The hydraulic oil tank is welded from mild steel, with a 5 mm top and a 2 mm floor. It needs five G 3/4 ports: filler, return filter and level switch in the top, drain and case drain in the floor. One boss should serve them all.

The fittings have up to 13 mm of thread and seal on the boss's outer face; their shoulders are up to 40 mm across. The return filter stands 84 mm high and gets knocked when it is serviced. Oil pressure in the tank is next to nothing, but chips in the oil would ruin the pumps. You choose the holes in the plates. That makes 750 bosses a year.

Neither plate is thick enough for 13 mm of thread, so the boss brings its own: 14 mm in all, tapped right through. It is turned from mild steel S235, which welds to the tank.

The body is 44 mm across and 12 mm high. Its outer face is wider than the largest 40 mm shoulder, so every fitting seals on a full ring, and the wall round the thread is nearly 9 mm thick.

A 34 mm spigot, 2 mm long, centres the boss in its hole, cut to 34.4 mm in both plates. It ends flush inside the 2 mm floor and so does not hold back oil at the drain. In the 5 mm top it simply reaches less deep.

The thread is cut on the lathe before welding, so no tapping chips fall into a closed tank.

CAD program (build123d, mm):

```python
"""Tank boss."""

from build123d import *

G34 = (26.44, 1.814)
OIL_T = 2


def outline(*points):
    """A polygon; a third number rounds that corner."""
    with BuildSketch() as flat:
        Polygon(*[p[:2] for p in points], align=None)
        for x, y, r in (p for p in points if len(p) > 2):
            fillet(flat.vertices().sort_by_distance((x, y, 0))[0], r)
    return flat.sketch


def turned(*points):
    """The section of a round piece, from (diameter, z); a third number chamfers that corner."""
    spots, corners = [Vector(p[0] / 2, p[1]) for p in points], []
    for k, (p, here) in enumerate(zip(points, spots)):
        ends = (spots[k - 1], spots[(k + 1) % len(spots)])
        corners += [here + (end - here).normalized() * p[2] for end in ends] if len(p) > 2 else [here]
    return Plane.XZ * outline(*[(c.X, c.Y) for c in corners])


TANK_BOSS_H = 12

with BuildPart() as port:
    revolve(turned((G34[0], -OIL_T), (34, -OIL_T, 0.5), (34, 0), (44, 0), (44, TANK_BOSS_H, 1), (G34[0], TANK_BOSS_H)), Axis.Z)  # G 3/4

result = port.part
```
